Design the face that pushes stacks of sacks or cartons off a truck's tines.

Heights are from the floor with the handler down. Behind the face is a welded steel frame: uprights 40 wide, with outer edges 690 from the middle, and four rails, each 40 high, with centres at 78, 220, 551 and 859. The tines' tops are at 48, roof rails begin at 980, and the side arms close to 702 from the middle.

A safety scanner sits 313 behind the front face, 115 off the middle, and scans level at 174. While the handler is anywhere from 0 to 60 up, the scanner must see past this part, and cover the whole 1,400 between the arms from 500 ahead of the face onwards.

The push is up to 10 kN, against stacks up to 800 high. 40 a year.

The frame carries the push; the face has only to bridge its gaps and let the scanner look out. One sheet of 3 mm S355, laser-cut and welded to the frame, does both.

It is 1,380 wide, flush with the uprights and 12 mm clear of the closed arms. It runs from 58 to 975, so it passes 10 mm over the tines and 5 under the roof rails. The widest gap between rails is 291. With 10 kN over 1,380 × 800 the sheet bends there to about 43 MPa.

As the handler rises by 60, the scan plane wanders from 174 down to 114 on the plate. A slot from 104 to 190 holds that with 10 mm to spare, and fits between the two lowest rails. To see the arm on the scanner's own side from 500 ahead, it must reach 340 from the middle; I give it 380 both ways. Its corners have a radius of 20.

The model, in CadQuery:

```python
"""Push plate. x runs rearward from the truck's front axle, so the front face lies at x = -555; z is the height from the floor."""

import cadquery as cq

SCAN_SLOT = (380, 104, 190)  # half width, foot and head of the slot through which the front scanner looks while the handler is down
PUSHER_X, PUSHER_TUBE, PUSHER_HALF, PUSHER_Z, PUSHER_T, PLATE_TOP = -512, (80, 40), 690, (58, 995), 3, 975


def window(u0, u1, v0, v1, radius):
    return (
        cq.Workplane("YZ", origin=(PUSHER_X - PUSHER_TUBE[0] / 2, (u0 + u1) / 2, (v0 + v1) / 2))
        .rect(u1 - u0, v1 - v0)
        .extrude(-PUSHER_T)
        .edges("|X")
        .fillet(radius)
    )


plate = window(-PUSHER_HALF, PUSHER_HALF, PUSHER_Z[0], PLATE_TOP, 6)
result = plate.cut(window(-SCAN_SLOT[0], *SCAN_SLOT, 20))
```
